- Datum: the end of a busway housing, 160 mm from the middle of the joint.
- The section's earth conductor: bonds to the housing and plugs into the joint's lowest slot.
- Its section must be at least one third of a phase bar's 1080 mm² everywhere.
- Inside, it lies on a 6 mm steel heat spreader that starts 7 mm in, with the 2 mm housing web beneath. Both have three 9 mm holes 130 mm in, at 0 and ±60 mm across.
- A mica sheet and a live bar lie flat on its other face.
- In the joint its middle plane is 34 mm lower. Insulators start 62 mm outside the datum.
- Two contact plates, 184 mm wide, reach 66.5 mm either side of the joint's middle; spacers fill the middle ±13 mm. Pushed in, then clamped with 67 kN.
- Design from 240 mm inside. 2,400 a year.

The weakest section that carries current is at the housing bond, where three 8 mm stud holes cross the bar. At 180 × 3 mm, (180 − 24) × 3 = 468 mm² remains, 43% of a phase. A 2 mm bar would keep 312 mm², or 29%, and fail the one-third rule.

It is copper flat, cut, bent and drilled, with tin on the contact faces. M8 studs clinched into the holes have flush heads, so the mica lies flat on them. They pull the bar onto spreader and web with only metal in the grip.

Two 50° bends drop the bar by 34 mm. They start about 6 mm inside the housing's end, just ahead of the spreader, and finish 28 mm outside it.

The tip stands 28 mm from the joint's middle, 15 mm clear of the spacers, which gives a 38 mm lap. Each face is bevelled by 1 mm at 20°, leaving a 1 mm edge to enter the slot. The last 1.4 mm misses the one-third rule, with only 180 mm², or 17% of a phase, at the edge. It lies past the contact faces and carries no current, but the rule holds everywhere, so the bevels must shrink to 0.4 mm. That leaves a 2.2 mm edge with 180 × 2.2 = 396 mm², or 37%. The plates' own 1.5 mm bevels open the slot's mouth to almost 6 mm, so the thicker edge still enters.

The part in FreeCAD (millimetres):

```python
"""Earth bar, drawn upside down: z runs down from its middle plane inside the housing, and x runs inward from the housing's end."""

from math import radians, sin, tan

import FreeCAD as App
import Part
from FreeCAD import Vector

CASE_W = 270
STUB = 240  # each section runs on to its next joint and is cut off here
EARTH_STUDS = [(130, y) for y in (-60, 0, 60)]
STUD_D = 8
BAR_W, BAR_T, EARTH_T, BAR_EDGE, EARTH_R = 180, 6, 3, 1, 6
WRAP = 2
MICA = 1
TIP_SHARE, TIP_ANGLE = 1 / 3, 20  # each bevel of a bar's tip takes this share of its thickness
BAR_TIP = -132
EARTH_KINK = 3
STACK_Z = 4.5
EARTH_SLOT = -53.5
STACK_PITCH = BAR_T + 2 * WRAP + MICA
LEVELS = (-1.5, -0.5, 0.5, 1.5)  # N, L3, L2, L1
BAR_Z = [STACK_Z + k * STACK_PITCH for k in LEVELS]
MICA_Z = [BAR_Z[0] - BAR_T / 2 - WRAP - MICA + i * STACK_PITCH for i in range(len(LEVELS) + 1)]
EARTH_Z = MICA_Z[0] - EARTH_T / 2
EARTH_CRANK = (EARTH_KINK, EARTH_Z - EARTH_SLOT, 50)


def rounded(points, radius, closed=False):
    """A wire along the points, with an arc at each corner."""
    count = len(points)
    arcs, stops = [], []
    for i in range(count) if closed else range(1, count - 1):
        corner = points[i]
        back = (points[i - 1] - corner).normalize()
        ahead = (points[(i + 1) % count] - corner).normalize()
        half = back.getAngle(ahead) / 2
        reach = radius / tan(half)
        start, end = corner + back * reach, corner + ahead * reach
        middle = corner + (back + ahead).normalize() * (radius / sin(half) - radius)
        arcs.append(Part.Arc(start, middle, end))
        stops += [start, end]
    if closed:
        stops = stops[-1:] + stops[:-1]
    else:
        stops = [points[0]] + stops + [points[-1]]
    lines = [Part.LineSegment(a, b) for a, b in zip(stops[::2], stops[1::2])]
    curves = lines + arcs
    curves[::2], curves[1::2] = lines, arcs  # in turn along the wire
    return Part.Wire([curve.toShape() for curve in curves])


def bent(points, thick, wide, radius, edge):
    """A strip bent along its middle line, which sets out along x."""
    path = rounded([Vector(x, 0, z) for x, z in points], radius)
    x, z = points[0]
    corners = [(-1, -1), (1, -1), (1, 1), (-1, 1)]
    section = rounded([Vector(x, i * wide / 2, z + j * thick / 2) for i, j in corners], edge, closed=True)
    return path.makePipeShell([section], True, False)


def crank(kink, rise, angle, tip):
    return [(STUB, 0), (kink, 0), (kink - rise / tan(radians(angle)), rise), (tip, rise)]


def lead_in(x, z, depth, angle):
    """The wedge that a bevel takes off the upper edge, at x and z, of an end that faces -x."""
    points = [(x, z - depth), (x + 2 * depth / tan(radians(angle)), z + depth), (x, z + depth), (x, z - depth)]
    profile = Part.makePolygon([Vector(px, -CASE_W, pz) for px, pz in points])
    return Part.Face(profile).extrude(Vector(0, 2 * CASE_W, 0))


def make_bar(shape, thick, radius):
    rise = shape[1]
    wedge = lead_in(BAR_TIP, rise + thick / 2, TIP_SHARE * thick, TIP_ANGLE)
    wedges = [wedge, wedge.mirror(Vector(0, 0, rise), Vector(0, 0, 1))]
    return bent(crank(*shape, BAR_TIP), thick, BAR_W, radius, BAR_EDGE).cut(wedges)


bar = make_bar(EARTH_CRANK, EARTH_T, EARTH_R)
holes = [Part.makeCylinder(STUD_D / 2, 2 * EARTH_T, Vector(x, y, -EARTH_T)) for x, y in EARTH_STUDS]

result = bar.cut(holes).removeSplitter()
Part.show(result)
```
